Two side latches hold a 0.33 kg battery in a drone, snap in as it is pushed down, and free it when pressed 1.5 mm by finger. Depths count inward from the drone's side, heights from the battery case's seam: the drone's wall has its inner face at 1.3 mm and a window 8.6 mm wide from -7.5 to -3.6, whose upper edge is the catch; the case's wall stops the latch at 2.8, and has a notch 8.5 mm wide from -7.4 up to the seam and one 15.3 mm wide from there to +6.7. Inside, guides leave 19.5 mm of width between -8.8 and +7.6, and a spring 3.2 mm across, centred at +3.1, pushes from a rib at depth 8, 7 mm long at rest with 3 N. Each latch holds 16 N in a jolt; 60,000 are needed a year.

Key, catch and slider are one acetal moulding, because acetal slides dry on the case. It is drawn from the mould along its stroke, so no slides are needed.

- The slider is a hollow box, 19 mm wide and 15.7 mm high with 1.2 mm walls. Its broad face bears on the case's wall above and below the spring, so that it rests square. Its open back meets the rib after 1.5 mm.
- The barb is 8 mm wide with a flat top and bites about 1.2 mm under the window's edge, so the full stroke frees it with 0.3 mm to spare. At 16 N the bearing pressure is 16 / 9.4 = 1.7 MPa. Its sloping underside pushes the latch in as the battery goes down.
- The key is 15 mm wide and stands 1.5 mm proud for the finger. A blind hole in it seats the spring, and two pockets bring most of its walls to 1.2 to 1.4 mm. The end of the hole stays 2.5 mm thick, so a slight sink may show on the key's face.

CAD program (OpenSCAD, mm):

```openscad
/* Latch. Key and barb on a hollow slider, at y = 0 on the +x side. The drone's side is at x = 31, with depths toward -x, and the case's seam at z = 48.2. */

$fn = 96;
eps = 0.01;

WALL = 1.2;
DRAFT = 0.7;
PACK_SEAM = 47;
HALF = 31;
WELL_HALF = 29.7;
TUB_WALL = 1.1;
PACK_PLAY = 0.3;
LID_SEAM = PACK_SEAM + WALL;
LATCH_TRAVEL = 1.5;
LATCH_RIB = 23;
KEY_PROUD = 1.5;
// width, bottom, top; the key rests on the rim of the case's lower half, right over the barb
LATCH_KEY = [15, LID_SEAM + 0.05, 54.4];
LATCH_BARB = [8, 41, 44.5];
LATCH_BOX = [19, 39.5, 55.2];
SPRING_OUTER = 3.2;
SPRING_FITTED_LENGTH = 7;
SIDES = [1, -1];

function lean(high, angle = DRAFT) = high * tan(angle);

// Where the latch's plate bears on the inside of the case's wall.
face = WELL_HALF - PACK_PLAY - TUB_WALL - lean(PACK_SEAM - LATCH_BARB[1] + 2);

wide = LATCH_KEY[0];
low = LATCH_KEY[1];
high = LATCH_KEY[2];
barb = LATCH_BARB[0];
foot = LATCH_BARB[1];
top = LATCH_BARB[2];
tip = HALF - 0.15;
back = LATCH_RIB + LATCH_TRAVEL;
seat = LATCH_RIB + SPRING_FITTED_LENGTH;

// A round, tapered corner post, with its top edge rounded; under lengthens it below z = 0.
module corner(radius, length, draft, rounding = 0, under = 0) {
    middle = length - rounding;
    reach = radius - lean(middle, draft) - rounding / cos(draft);
    rim = rounding > 0
        ? [for (i = [0:24]) let (a = draft + (90 - draft) * i / 24)
            [reach + rounding * cos(a), middle + rounding * sin(a)]]
        : [[radius - lean(length, draft), length]];
    rotate_extrude()
        polygon(concat([[0, -under], [radius + lean(under, draft), -under]], rim, [[0, length]]));
}

// A rounded oblong in y and z from x0 to x1, true to size at x0 and narrower toward x1.
module across(y0, y1, z0, z1, radius, x0, x1, draft, rounding = 0, under = 0) {
    translate([x0, 0, 0])
        rotate([90, 0, 90])
            hull()
                for (y = [y0 + radius, y1 - radius], z = [z0 + radius, z1 - radius])
                    translate([y, z, 0])
                        corner(radius, x1 - x0, draft, rounding, under);
}

module slider() {
    half = LATCH_BOX[0] / 2;
    difference() {
        across(-half, half, LATCH_BOX[1], LATCH_BOX[2], 1, back, face, 0.55);
        across(-half + 1.2, half - 1.2, LATCH_BOX[1] + 1.2, LATCH_BOX[2] - 1.2, 0.5,
               back, face - 1.2, 1, under = eps);
    }
}

module key() {
    across(-wide / 2, wide / 2, low, high, 1, face, HALF + KEY_PROUD, 0.55,
           rounding = 0.6, under = eps);
}

module barb() {
    rotate([90, 0, 0])
        linear_extrude(barb, center = true)
            polygon([
                [face - eps, foot], [face + 1.1, foot], [tip, top - 0.7], [tip, top],
                [face + 1.1, top], [face + 1.1, low + 0.5], [face - eps, low + 0.5]
            ]);
}

module spring_hole() {
    depth = seat - (face - 1.3);
    radius = (SPRING_OUTER + 0.3) / 2;
    translate([seat, 0, (low + high) / 2])
        rotate([0, -90, 0])
            cylinder(h = depth, r1 = radius, r2 = radius + lean(depth, 1));
}

difference() {
    union() {
        slider();
        key();
        barb();
    }
    spring_hole();
    for (way = SIDES)
        across(way * 4.7 - 1.6, way * 4.7 + 1.6, low + 1.2, high - 1.2, 0.6,
               face - 1.3, HALF + KEY_PROUD - 1.3, 1);
}
```
